Inside a robot's turning column, a 66 × 78 mm junction board must face the open rear, where its plugs are pushed on by hand. Heights count from the robot's mounting face and sideways sizes from its middle: four M4 threads in the rear edges of two uprights lie 54.5 mm to each side at heights of 126 and 196 mm, and the board has four M3 holes, 58 mm apart across and 70 mm up, centred at 161 mm. An air tube and a cable must be gripped in 8 mm split grommets 35.5 mm to each side at 204 mm. A motor stands 4.5 mm in front of the threaded edges; one of its leads crosses to the rear 37 mm to one side at 142 mm, another over the middle at 205 mm. Indoors, 300 a year.

All fixing points lie in one plane, so a flat laser-cut sheet does the job without a bend. I choose 5052-H32 aluminium, 1.9 mm thick.

Two cross arms, 12 mm high and 121 mm long, span the uprights at the heights of the screws. A 40 mm wide web joins them behind the board. It is narrower than the board on purpose: on each side it leaves a window 58 mm high, through which the motor's lead passes.

The grommets sit in two 14 mm ears on top of the upper arm. Between the ears the edge stays down at 202 mm, 3 mm below the middle of the second lead, so that lead can cross over the middle.

Four 4.2 mm holes take clinched standoffs on the board's own pattern. These are 6 mm long with the sheet's thickness included, so they hold the solder side 4.1 mm off the metal. Inner and outer corners have a 3 mm radius.

The standoffs set the height of the arms. Clinched M3 standoffs want about 6 mm from the hole's centre to the sheet's edge, or the edge bulges and they hold less. Arms 10 mm high would give them only 5 mm; the 12 mm arms give them 6 mm.

CAD program (FreeCAD, mm):

```python
"""Board carrier. Spans the uprights' rear edges, so that the board's sockets face the open rear of the column.
x runs across from the robot's middle, y is the height above its mounting face, and z points to the rear from the threaded edges."""

import FreeCAD as App
import Part
from FreeCAD import Vector

CLEAR = {2.5: 2.9, 3: 3.4, 4: 4.5, 5: 5.5, 6: 6.6, 8: 9, 10: 11}
EAR_Y = 54.5
BOARD_Z = 161
BOARD_HOLES = (58, 70)
STANDOFF_D = 4.2
# The arms' height leaves 6 mm from each clinched standoff's centre to the edge
CARRIER_T, CARRIER_ARM, CARRIER_WAIST, CARRIER_EAR = 1.9, 12, 40, (35.5, 204, 14)  # place and width of the ears that hold the arm's two lines
GRIP_D = 8


def corners(x, y, z=0):
    return [Vector(i * x / 2, j * y / 2, z) for i in (-1, 1) for j in (-1, 1)]


def cut_at(shape, places, tool):
    """Sinks the tool at each place of the shape."""
    return shape.cut([tool.translated(place) for place in places])


def plain(d, depth):
    return Part.makeCylinder(d / 2, depth, Vector(0, 0, -depth))


def plate(x, y, width, height):
    """Plate of the carrier's thickness, centred on x and y."""
    return Part.makeBox(width, height, CARRIER_T, Vector(x - width / 2, y - height / 2, 0))


CARRIER_SCREWS = [Vector(0, BOARD_Z, CARRIER_T) + p for p in corners(2 * EAR_Y, BOARD_HOLES[1])]
CARRIER_WAYS = [Vector(s * CARRIER_EAR[0], CARRIER_EAR[1], CARRIER_T) for s in (-1, 1)]

waist = plate(0, BOARD_Z, CARRIER_WAIST, BOARD_HOLES[1])
arms = [plate(0, BOARD_Z + s * BOARD_HOLES[1] / 2, 2 * EAR_Y + CARRIER_ARM, CARRIER_ARM) for s in (-1, 1)]
ears = [plate(s * CARRIER_EAR[0], CARRIER_EAR[1], CARRIER_EAR[2], CARRIER_EAR[2]) for s in (-1, 1)]
part = waist.multiFuse(arms + ears).removeSplitter()
part = part.makeFillet(3, [e for e in part.Edges if e.BoundBox.ZLength > CARRIER_T / 2])

part = cut_at(part, CARRIER_WAYS, plain(GRIP_D, CARRIER_T))
part = cut_at(part, CARRIER_SCREWS, plain(CLEAR[4], CARRIER_T))
part = cut_at(part, [Vector(0, BOARD_Z, 0) + p for p in corners(*BOARD_HOLES, CARRIER_T)], plain(STANDOFF_D, CARRIER_T))

result = part
Part.show(result)
```
